The switching mechanism of a circuit breaker hangs between two side frames in its centre pole. This is the left one; 20,000 a year.

Axes: x = 0 in the pole's middle plane, lever pivot y = 0, seat on the base z = 0, mm.

- Pins across, at (y, z): lever 6 mm (0, 29); cradle 7 mm (27, 49); latch 7 mm (-33, 39); stop 7 mm (36, 38).
- The lever's outer face is at x = -27.2, and the pins' heads or clips bear at x = -29.6.
- The lever also carries a reset pin, whose 9 mm head lies between x = -27.4 and -29.2, in the plane of this frame. It swings 46.5 mm from the lever pivot and comes down to (38, 56) when the handle is on.
- M5 screws come from below at x = -19.5, y = -2 and 37, and rise 4.3 above the seat. A 4 mm pilot stands between them at y = 17.5.
- An 18 mm crossbar turns at y = -17, z = 18.
- Past off, the lever's rear edge must be stopped at (-13, 53). With 250 N on the handle, this frame takes 470 N there.
- The latch loads its pin with about 415 N, shared by both frames.

The frame holds four pins in fixed relation and takes the lever's end stop. All this fits one piece of 2 mm DC01 sheet, pierced and folded in a progressive die and zinc plated. At the latch pin half the load gives only 208 / (7 × 2) = 15 MPa of bearing pressure.

The upright stands 0.2 mm outside the lever. A foot turns inward over the screws. Plain sheet would give them 2 mm of thread, so collars are drawn up another 2 mm. A 4.1 mm hole on the pilot sets the frame's position, and the screws only clamp.

Toward the rear an arm reaches over the crossbar to the latch pin, about 2 mm above the bar.

The lever's stop is a 6.5 mm peg, pushed 1.2 mm inward out of the sheet, so no extra part is needed. It overlaps the lever by 1 mm. The 0.8 mm of steel still joined round it sees 470 / (π × 6.5 × 0.8) = 29 MPa of shear.

The model, in OpenSCAD:

```openscad
// Left frame. Here x is the brief's y - 8, y is its z + 19, and z is its x.

$fn = 96;

SEAT = 19;
LEVER_AT = [-8, 48];
CRADLE_AT = [19, 68];
LATCH_AT = [-41, 58];
STOP_AT = [28, 57];
OFF = -9;
RESET = 2;
STEEL_T = 2;
BEND_R = 1;
HOLE = 6.1;
FRAME_HOLE = 7.1;
PLAY = 0.2;
LEVER_IN = 25.2;
LEVER_U = [-8, 19];
FRAME_X = LEVER_IN + STEEL_T + PLAY;
FOOT_X = 14;
FOOT_U = [-15.5, 34.5];
FOOT_SCREW_X = 19.5;
FOOT_SCREW_U = [-10, 29];
COLLAR_M5 = 2;
SHEAR_D = 6.5;
SHEAR_H = 1.2;
PILOT_D = 4.1;
PILOT_U = (FOOT_SCREW_U[0] + FOOT_SCREW_U[1]) / 2;
eps = 0.01;

function toward(p, length, angle) = [p[0] + length * cos(angle), p[1] + length * sin(angle)];

function bearing(p, q) = atan2(q[1] - p[1], q[0] - p[0]);

function turned(p, about, angle) = toward(about, norm(p - about), bearing(about, p) + angle);

RESET_STOP = turned([LEVER_AT[0] + LEVER_U[0] - SHEAR_D / 2, LEVER_AT[1] + 26], LEVER_AT, RESET - OFF);

// The arc that rounds corner p between its neighbours a and b.
function arc(a, p, b, r) =
    let (heading = bearing(a, p),
         turn = (bearing(p, b) - heading + 540) % 360 - 180,
         s = sign(turn),
         start = toward(p, -r * tan(abs(turn) / 2), heading),
         centre = toward(start, r, heading + 90 * s),
         n = ceil($fn * abs(turn) / 360))
    [for (i = [0:n]) toward(centre, r, heading - 90 * s + turn * i / n)];

// A polygon; a corner's third number is its radius.
module outline(corners) {
    n = len(corners);
    polygon([
        for (i = [0:n - 1])
            let (c = corners[i])
            each len(c) == 3
                ? arc(corners[(i + n - 1) % n], c, corners[(i + 1) % n], c[2])
                : [c]
    ]);
}

module holes(d, places) {
    for (p = places) translate(p) circle(d = d);
}

// A square with rounded corners, its low corner at the origin.
module bend(r) {
    translate([r, r]) offset(r = r) square(200 - 2 * r);
}

// Sheet bent from the web into the side, along x.
module fold(inside, t, r) {
    translate([-100, SEAT, -inside - t])
        rotate([90, 0, 90])
            linear_extrude(200)
                difference() {
                    bend(r + t);
                    translate([t, t]) bend(r);
                }
}

// Places children on the web's outer face, z into the frame.
module on_web(u) {
    translate([u, SEAT, -FOOT_SCREW_X]) rotate([-90, 0, 0]) children();
}

// Places children on the side's inner face, z out of the frame.
module on_side(p) {
    translate([p[0], p[1], -FRAME_X]) rotate([180, 0, 0]) children();
}

module frame() {
    rear = FOOT_U[0];
    front = FOOT_U[1];
    difference() {
        union() {
            intersection() {
                translate([0, 0, -FRAME_X - STEEL_T - 1])
                    linear_extrude(FRAME_X + STEEL_T + 1 - FOOT_X)
                        difference() {
                            outline([[rear, SEAT], [front, SEAT], [front, 60.5, 5], [21.5, 75, 5], [-8, 75, 5],
                                     [-17, 79, 5], [-31, 79, 5], [-37, 65, 3],
                                     [-48, 65, 5], [-48, 51, 5], [rear, 47, 4]]);
                            holes(HOLE, [LEVER_AT]);
                            holes(FRAME_HOLE, [CRADLE_AT, LATCH_AT, STOP_AT]);
                        }
                fold(FRAME_X, STEEL_T, BEND_R);
            }
            // Collars drawn up out of the web.
            for (u = FOOT_SCREW_U)
                on_web(u)
                    translate([0, 0, STEEL_T - eps])
                        cylinder(d = 5 + STEEL_T, h = COLLAR_M5 + eps);
            // A peg pushed out of the side.
            on_side(RESET_STOP)
                translate([0, 0, -SHEAR_H])
                    cylinder(d = SHEAR_D, h = SHEAR_H + eps);
        }
        for (u = FOOT_SCREW_U)
            on_web(u)
                translate([0, 0, -eps])
                    cylinder(d = 5, h = STEEL_T + COLLAR_M5 + 2 * eps);
        on_web(PILOT_U)
            translate([0, 0, -eps])
                cylinder(d = PILOT_D, h = STEEL_T + 2 * eps);
        on_side(RESET_STOP)
            translate([0, 0, STEEL_T - SHEAR_H])
                cylinder(d = SHEAR_D, h = SHEAR_H + eps);
    }
}

frame();
```
